A drone's centre needs a light cover against sun, dust and dew. It must lift off upward in one piece. Heights are from the arms' axis; the nose is +y.
- Six 40 mm arm tubes leave at height 0, every 60° from +x.
- The frame reaches 211 mm along the arms and 184 mm between them, from −25 to +25 mm.
- On it, a 46 x 72 mm controller at the centre rises to 49 mm. Smaller units rise to 37 mm, out to a radius of 135 mm.
- Four lugs, 20 mm wide, bond to its inside at heights −23 to −11. Their end faces stand 192 mm out, square to the lines at 30°, 150°, 210° and 330°, and lean inward by 3° toward the top. Their middles lie 15 mm beside these lines, the front two toward the nose and the rear two toward the tail.
- Tail: sockets 103 mm wide overall, up to −9 mm; a lamp 34 mm wide, up to +16 mm.
- Nose: a 60 mm wide plate with its top at −23 mm, and a 3 mm lead on it.

It carries only its own weight and the airflow. 200 a year.

Two hundred large, thin shells a year suit vacuum forming on a single tool. ASA stands up to sunlight, and 1.4 mm is the nominal wall. The skirt leans by 3°, which releases it from the tool and matches the lugs.

The plan has six lobes, 488 mm across, where the frame reaches out along its arms, and flats 388 mm apart between them. Low shoulders start at 44 mm and fall by 4.5°, which clears the smaller units. Only the controller needs more height, so a dome 210 mm across rises to 95 mm and leaves about 44 mm above it for leads.

The openings are trimmed after forming. Each arm passes an arch of 23.5 mm radius, 3.5 mm clear of the tube, and open at the bottom so that the canopy lifts away. Notches clear the sockets and lamp by 1 mm. The one at the nose is 64 mm wide and leaves 6 mm over the plate for the lead. The rim ends at −28 mm, just under the frame.

The model, in FreeCAD:

```python
"""Canopy."""

import math

import FreeCAD as App
import Part
from FreeCAD import Vector

ARM_ANGLES = [60 * k for k in range(6)]
PLATE_GAP = 46
PLATE_IN = PLATE_GAP / 2
PLATE_FLAT = 184
PLATE_TIP = 211
CANOPY_RIM, CANOPY_WALL, CANOPY_DRAFT, CANOPY_SKIRT_OVER, ARCH_W = -28, 1.4, 3, 12, 47
CANOPY_FLAT, CANOPY_TIP, CANOPY_LOBE, CANOPY_FOOT, CANOPY_TIP_R, CANOPY_FOOT_R, CANOPY_EDGE_R = 194, 244, 34, 54, 14, 40, 8
SHOULDER_Z, SHOULDER_SLOPE, DOME_R, DOME_SLOPE, DOME_TOP, DOME_FOOT_R, DOME_CROWN_R = 44, 4.5, 105, 48, 95, 20, 55
SKIRT_LEAN = math.tan(math.radians(CANOPY_DRAFT))
XT_X = 34.5
XT_Z = -16
XT_FLANGE = (34, 14, 7)
STATUS_SIZE = (34, 40, 11)
STATUS_Z = -4
TONGUE_W = 60

ORIGIN = Vector(0, 0, 0)
UP = Vector(0, 0, 1)


def turned(point, angle):
    c, s = math.cos(math.radians(angle)), math.sin(math.radians(angle))
    return (point[0] * c - point[1] * s, point[0] * s + point[1] * c, *point[2:])


def rounded(corners, inset, z=0):
    """A closed wire through counterclockwise corners (x, y, radius), moved in by inset."""
    points = [Vector(x, y, z) for x, y, radius in corners]
    bends = []
    for i, (x, y, radius) in enumerate(corners):
        before = (points[i] - points[i - 1]).normalize()
        after = (points[(i + 1) % len(points)] - points[i]).normalize()
        corner = points[i] + UP.cross(before + after) * (inset / (1 + before.dot(after)))
        if radius:
            # outward bends tighten as the outline moves in, inward bends widen
            radius += -inset if before.cross(after).z > 0 else inset
            half = before.getAngle(after) / 2
            reach = radius * math.tan(half)
            middle = corner + (after - before).normalize() * (radius / math.cos(half) - radius)
            bends.append((corner - before * reach, middle, corner + after * reach))
        else:
            bends.append((corner,))
    edges = []
    for i, bend in enumerate(bends):
        edges.append(Part.LineSegment(bends[i - 1][-1], bend[0]).toShape())
        if len(bend) == 3:
            edges.append(Part.Arc(*bend).toShape())
    return Part.Wire(edges)


def canopy_plan(wall, z):
    """The drafted outline at height z."""
    corners = []
    for angle in ARM_ANGLES:
        foot = turned((CANOPY_FLAT, -CANOPY_FOOT), 30)
        lobe = [(foot[0], -foot[1], CANOPY_FOOT_R), (CANOPY_TIP, -CANOPY_LOBE, CANOPY_TIP_R), (CANOPY_TIP, CANOPY_LOBE, CANOPY_TIP_R), (*foot, CANOPY_FOOT_R)]
        corners += [turned(corner, angle) for corner in lobe]
    return rounded(corners, wall + SKIRT_LEAN * (z - CANOPY_RIM), z)


def canopy_crown(wall):
    """Half a section through the dome and the shoulders (radius, height)."""
    out, low = CANOPY_TIP + 20, CANOPY_RIM - 2 * CANOPY_SKIRT_OVER
    crown = DOME_R - (DOME_TOP - SHOULDER_Z) / math.tan(math.radians(DOME_SLOPE))
    edge = SHOULDER_Z - (out - DOME_R) * math.tan(math.radians(SHOULDER_SLOPE))
    # the inner side starts at -wall, so that the inset brings it onto the axis
    half = [(-wall, low, 0), (out, low, 0), (out, edge, 0), (DOME_R, SHOULDER_Z, DOME_FOOT_R), (crown, DOME_TOP, DOME_CROWN_R), (-wall, DOME_TOP, 0)]
    return Part.Face(rounded(half, wall))


def canopy_body(wall=0):
    """The canopy's outside as a solid, or with a wall the room within it; both run on below the rim."""
    low, high = CANOPY_RIM - CANOPY_SKIRT_OVER, DOME_TOP + CANOPY_SKIRT_OVER
    skirt = Part.makeLoft([canopy_plan(wall, low), canopy_plan(wall, high)], True, True)
    section = canopy_crown(wall)
    section.rotate(ORIGIN, Vector(1, 0, 0), 90)
    section.rotate(ORIGIN, UP, 30)
    body = skirt.common(section.revolve(ORIGIN, UP, 360))
    edges = [e for e in body.Edges if min(v.Z for v in e.Vertexes) > 0 and min(math.hypot(v.X, v.Y) for v in e.Vertexes) > PLATE_FLAT]
    return body.makeFillet(CANOPY_EDGE_R - wall, edges)


NOTCHES = [(270, 2 * XT_X + XT_FLANGE[0] + 2, XT_Z + XT_FLANGE[1] / 2 + 1), (270, STATUS_SIZE[0] + 2, STATUS_Z + STATUS_SIZE[1] / 2 + 1), (90, TONGUE_W + 4, 6 - PLATE_IN)]

canopy = canopy_body()
canopy = canopy.cut(Part.makeBox(600, 600, 40, Vector(-300, -300, CANOPY_RIM - 40)))
canopy = canopy.cut(canopy_body(CANOPY_WALL))

# Arches over the arms
left, right = Vector(PLATE_TIP, -ARCH_W / 2, 0), Vector(PLATE_TIP, ARCH_W / 2, 0)
drop = Vector(0, 0, -ARCH_W)
arch = Part.Face(Part.Wire([
    Part.LineSegment(left + drop, right + drop).toShape(),
    Part.LineSegment(right + drop, right).toShape(),
    Part.Arc(right, Vector(PLATE_TIP, 0, ARCH_W / 2), left).toShape(),
    Part.LineSegment(left, left + drop).toShape(),
])).extrude(Vector(40, 0, 0))
for angle in ARM_ANGLES:
    canopy = canopy.cut(arch.rotated(ORIGIN, UP, angle))

for angle, width, top in NOTCHES:
    notch = Part.makeBox(30, width, 60, Vector(PLATE_FLAT, -width / 2, top - 60))
    canopy = canopy.cut(notch.rotated(ORIGIN, UP, angle))

result = canopy
Part.show(result)
```
